Design the back and floor of an electronics box on a truck's mast, 150 a year. Datum: the mast's front plane, the box's centre line and its underside; x sideways, z up.

M6 nuts in the mast await it at x = ±335, z = 75 and 285. Between x = ±313 the mast's front is open, and it has 40 mm holes at (±343, 115). A removable cover of 2 mm sheet, 740 mm wide, 206 mm deep and 340 mm high, with 6 mm inside corner radii, closes the front and sides. A 2 mm lid lies on the back's top edge, flush with the top of the cover. Both screw to four steel bars, 12 mm wide, 30 mm high and 145 mm long, which are welded to the front of the back, flush with its ends, at z = 42 and 323.

Upright units, 3 kg in all, need M5 threads at (x, z):
- computer: -306 and -94, 197 and 293
- safety controller: -66 and 106, 207 and 293
- converter: (174, 162) and (296, 228)

A circuit board lies flat on M3 standoffs at x = -215 and -125, 72 and 126 mm in front of the datum.

Cables come through the back in rubber grommets: a 60 mm hole at (80, 80), 30 mm holes at (±343, 115). Dry hall, with shocks from floor joints.

Back and floor are one sheet with a single bend, so nothing has to be joined between the heavy units and the mast screws. It is 3 mm DC01, laser-cut with all its openings and then bent to a 3 mm inside radius.

The sheet is 735 mm wide. Between the cover's 2 mm sides there is room for exactly 736 mm, but the powder on the sheet's two edges and on the cover's two sides, about 0.08 mm each, takes 0.3 mm of it, so a 736 mm sheet would make the cover jam at the floor's front corners. The bars keep flush with the sheet's ends, which puts the threads in the middle of their width 723 mm apart. The lid's designer is asked to set the lid's screw holes at 723 mm too, not at the 724 mm that suits a 736 mm sheet. The floor is 203.5 mm deep and the back 338 mm high. The floor's front corners are cut off by 6 mm, because the cover's bends are rounded there.

The units screw on from the front while the back may already lie against the mast. Their ten holes, 6.4 mm each, therefore take pressed-in M5 nuts. The four standoffs screw into M3 threads tapped straight into the floor, where 3 mm of steel is enough for a light board. Four 6.6 mm holes take the mast screws, and the cable holes are cut to the grommets' sizes. The base is powder-coated.

The part in FreeCAD (millimetres):

```python
"""Console base, in the truck's coordinates: the brief's datum lies at x = 0, y = -66, z = 1365, and the box's front faces -y."""

import math
import FreeCAD as App
import Part
from FreeCAD import Vector

POST_Y = -63
COLUMN_Y = POST_Y - 3
PANEL_X = 335
CONDUIT_X = 80
CONDUIT_Z = (810, 1390)
CONSOLE_X, CONSOLE_Y, CONSOLE_Z = 370, -272, (1365, 1705)
CONSOLE_BOLT_Z, CONSOLE_PORT, TRUNK_PORT = (1440, 1650), (343, 1480), (CONDUIT_X, CONDUIT_Z[1] + 55)
BOARD_AT = (-170, -165, 1378)
BOARD_HOLES = (90, 54)
CONSOLE_UNITS = {"Navigation computer": ((200, 120, 50), [(-200, 1610)]), "Safety controller": ((160, 110, 50), [(20, 1615)]), "Converter": ((110, 90, 45), [(235, 1560)])}
CLINCH = {4: (5.4, 7.9, 2), 5: (6.4, 8.7, 2), 6: (8.7, 11, 4)}  # hole, body and height of a clinch nut
FORE = Vector(0, -1, 0)
UP = Vector(0, 0, 1)
SIDES = (1, -1)


def corners_of(w, h, about=(0, 0)):
    return [(about[0] + u * w / 2, about[1] + v * h / 2) for u, v in ((-1, -1), (1, -1), (1, 1), (-1, 1))]


def bent(x, front, back, bottom, top, t, r):
    """The section of a bent sheet at x, in y and z; r is the inside radius."""
    y, z = back - t - r, bottom + t + r  # centre of the bend
    k = math.sqrt(0.5)
    outside = Part.Arc(Vector(x, y, bottom), Vector(x, y + k * (r + t), z - k * (r + t)), Vector(x, back, z))
    inside = Part.Arc(Vector(x, back - t, z), Vector(x, y + k * r, z - k * r), Vector(x, y, bottom + t))
    edges = [
        Part.LineSegment(Vector(x, front, bottom), Vector(x, y, bottom)),
        outside,
        Part.LineSegment(Vector(x, back, z), Vector(x, back, top)),
        Part.LineSegment(Vector(x, back, top), Vector(x, back - t, top)),
        Part.LineSegment(Vector(x, back - t, top), Vector(x, back - t, z)),
        inside,
        Part.LineSegment(Vector(x, y, bottom + t), Vector(x, front, bottom + t)),
        Part.LineSegment(Vector(x, front, bottom + t), Vector(x, front, bottom)),
    ]
    return Part.Face(Part.Wire([e.toShape() for e in edges]))


def on_front(y, spots):
    return [(x, y, z) for x, z in spots]


def on_plan(z, spots):
    return [(x, y, z) for x, y in spots]


def holes(d, spots, way, depth):
    return [Part.makeCylinder(d / 2, depth, Vector(*p), way) for p in spots]


def unit_screws(size, centres):
    return [p for c in centres for p in corners_of(size[0] + 12, size[1] - 24, c)[::1 if size[0] > 150 else 2]]


x, (z0, z1) = CONSOLE_X - 2.5, CONSOLE_Z  # 0.5 mm a side within the cover's 2 mm sheet, for the powder
front = CONSOLE_Y + 2.5
base = bent(-x, front, COLUMN_Y, z0, z1 - 2, 3, 3).extrude(Vector(2 * x, 0, 0))
front_corners = [e for e in base.Edges if e.BoundBox.YMax < front + 0.01 and e.BoundBox.XLength < 0.01]
base = base.makeChamfer(6, front_corners)

cutters = holes(6.6, [(s * PANEL_X, COLUMN_Y, z) for s in SIDES for z in CONSOLE_BOLT_Z], FORE, 3)
cutters += holes(30, [(s * CONSOLE_PORT[0], COLUMN_Y, CONSOLE_PORT[1]) for s in SIDES], FORE, 3)
cutters += holes(60, on_front(COLUMN_Y, [TRUNK_PORT]), FORE, 3)
cutters += holes(CLINCH[5][0], on_front(COLUMN_Y, [p for unit in CONSOLE_UNITS.values() for p in unit_screws(*unit)]), FORE, 3)
cutters += holes(3, on_plan(z0, corners_of(*BOARD_HOLES, BOARD_AT)), UP, 3)

result = base.cut(cutters)
Part.show(result)
```
